A robot's linkage has joints where a boss with two taper roller bearings swings on a pin held from one side only. Design that pin. z = 0 is the boss face toward the holding eye; z runs into the boss, in mm.

- Holding eye: bore Ø50, from z −42 to −2; four M6 threads on Ø63 in its outer face.
- Shaft seal 50 × 68 × 8 at z 0 to 8.
- Bearings 40 × 68 × 19: inner rings at z 10 to 29 and 45 to 64. They are pressed on, and a 9 mm thick M40 × 1.5 lock nut sets them from the far end.
- A cap closes the boss; its inside is at z 78.
- Load: up to 12.3 kN across the pin, centred at z 38, swinging slowly under grease.
- 2,000 a year.

Everything hangs on one end, so bending decides the steel. At the step in front of the first bearing the moment is 12.3 kN × 28 mm = 344 N m. On Ø40 that is 55 MPa, which heat-treated 42CrMo4 bears with a wide margin for the notch.

The pin is turned from bar. A Ø76 head, 8 mm thick, takes the four M6 screws. Behind it a Ø49.98 collar slides into the eye and runs on to z 10, so one diameter serves as fit, seal track and bearing shoulder. The bearing seat is ground to Ø40.02, a press of 0.02 mm in the inner rings. A Ø37.6 relief separates the seat from the M40 thread, and the pin ends at z 74, 4 mm short of the cap.

The part in OpenSCAD (millimetres):

```openscad
// Rod pin.

$fn = 96;

eps = 0.01;

LEAD_IN = 0.8;
GROOVE_EDGE = 0.4;  // smaller break beside the groove
CLEARANCE = 6.6;  // M6

// screws on the flange
PIN_SCREWS_D = 63;
PIN_SCREWS = 4;
PIN_SCREWS_START = 45;

// diameter of each turned step, and the z that it goes up to
START = -50;
FLANGE_D = 76;
FLANGE_TOP = -42;
SHOULDER_D = 49.98;
SHOULDER_TOP = 10;
PIN_D = 40.02;
PIN_TOP = 60;
GROOVE_D = 37.6;
GROOVE_TOP = 63;
END_D = 40;
END_TOP = 74;

// The (radius, z) corners of the turned piece, up its outside, with the outer corners broken.
module contour() {
    polygon([
        [0, START],
        [FLANGE_D / 2 - LEAD_IN, START],
        [FLANGE_D / 2, START + LEAD_IN],
        [FLANGE_D / 2, FLANGE_TOP - LEAD_IN],
        [FLANGE_D / 2 - LEAD_IN, FLANGE_TOP],
        [SHOULDER_D / 2, FLANGE_TOP],
        [SHOULDER_D / 2, SHOULDER_TOP - LEAD_IN],
        [SHOULDER_D / 2 - LEAD_IN, SHOULDER_TOP],
        [PIN_D / 2, SHOULDER_TOP],
        [PIN_D / 2, PIN_TOP - GROOVE_EDGE],
        [PIN_D / 2 - GROOVE_EDGE, PIN_TOP],
        [GROOVE_D / 2, PIN_TOP],
        [GROOVE_D / 2, GROOVE_TOP],
        [END_D / 2 - GROOVE_EDGE, GROOVE_TOP],
        [END_D / 2, GROOVE_TOP + GROOVE_EDGE],
        [END_D / 2, END_TOP - LEAD_IN],
        [END_D / 2 - LEAD_IN, END_TOP],
        [0, END_TOP]
    ]);
}

module screw_holes() {
    for (k = [0 : PIN_SCREWS - 1])
        rotate([0, 0, PIN_SCREWS_START + 360 * k / PIN_SCREWS])
            translate([PIN_SCREWS_D / 2, 0, START - eps])
                cylinder(d = CLEARANCE, h = FLANGE_TOP - START + 2 * eps);
}

difference() {
    rotate_extrude() contour();
    screw_holes();
}
```
